Pallets meet a stopper through two rollers, which must turn freely while the stopper drops along the pallet's face under load. Each runs on a fixed steel pin 5.96 mm in diameter, between a lever's flank and a washer that are 8.2 mm apart. The lever's tip reaches 6 mm from the pin's centre, and other parts of the head leave room out to 13 mm. One roller takes 1,000 N in a blow and 195 N while pallets queue. The hall is dry and a little dusty, nobody will oil the pin, and the pallets shouldn't be marked. That makes 800 rollers a year.

No oil and no marks point to a plastic that slides well on steel. Acetal does both, and at 800 a year it is turned and reamed from bar without a mould.

The roller is 20 mm across, so it stands 4 mm proud of the lever's tip and the pallet never touches steel. It also stays 3 mm inside the room available. The width is 8 mm, which leaves 0.2 mm between lever and washer.

The 6 mm bore runs directly on the pin, without a bush. With 0.3 mm chamfers, 7.4 mm of it bears: 195/(6 × 7.4) = 4.4 MPa while it rolls under a queue, and 23 MPa for the short blow. The outer edges have a 1.2 mm radius, so a slightly crooked pallet doesn't press on a sharp corner.

CAD program (FreeCAD, mm):

```python
"""Roller."""

import FreeCAD as App
import Part
from FreeCAD import Vector

EDGE = 0.3
ROLLER_D = 20
ROLLER_W = 8
ROLLER_R = 1.2
ROLLER_PIN_D = 6


def disc(d, z0, z1):
    return Part.makeCylinder(d / 2, z1 - z0, Vector(0, 0, z0))


def rims(part, *circles):
    """The level round edges with these (diameter, height)."""
    return [e for e in part.Edges if isinstance(e.Curve, Part.Circle)
            and any(abs(2 * e.Curve.Radius - d) < 1e-3 and (e.Curve.Center - Vector(0, 0, z)).Length < 1e-3 for d, z in circles)]


roller = disc(ROLLER_D, 0, ROLLER_W)
roller = roller.makeFillet(ROLLER_R, rims(roller, (ROLLER_D, 0), (ROLLER_D, ROLLER_W)))
roller = roller.cut(disc(ROLLER_PIN_D, 0, ROLLER_W))
roller = roller.makeChamfer(EDGE, rims(roller, (ROLLER_PIN_D, 0), (ROLLER_PIN_D, ROLLER_W)))

result = roller
Part.show(result)
```
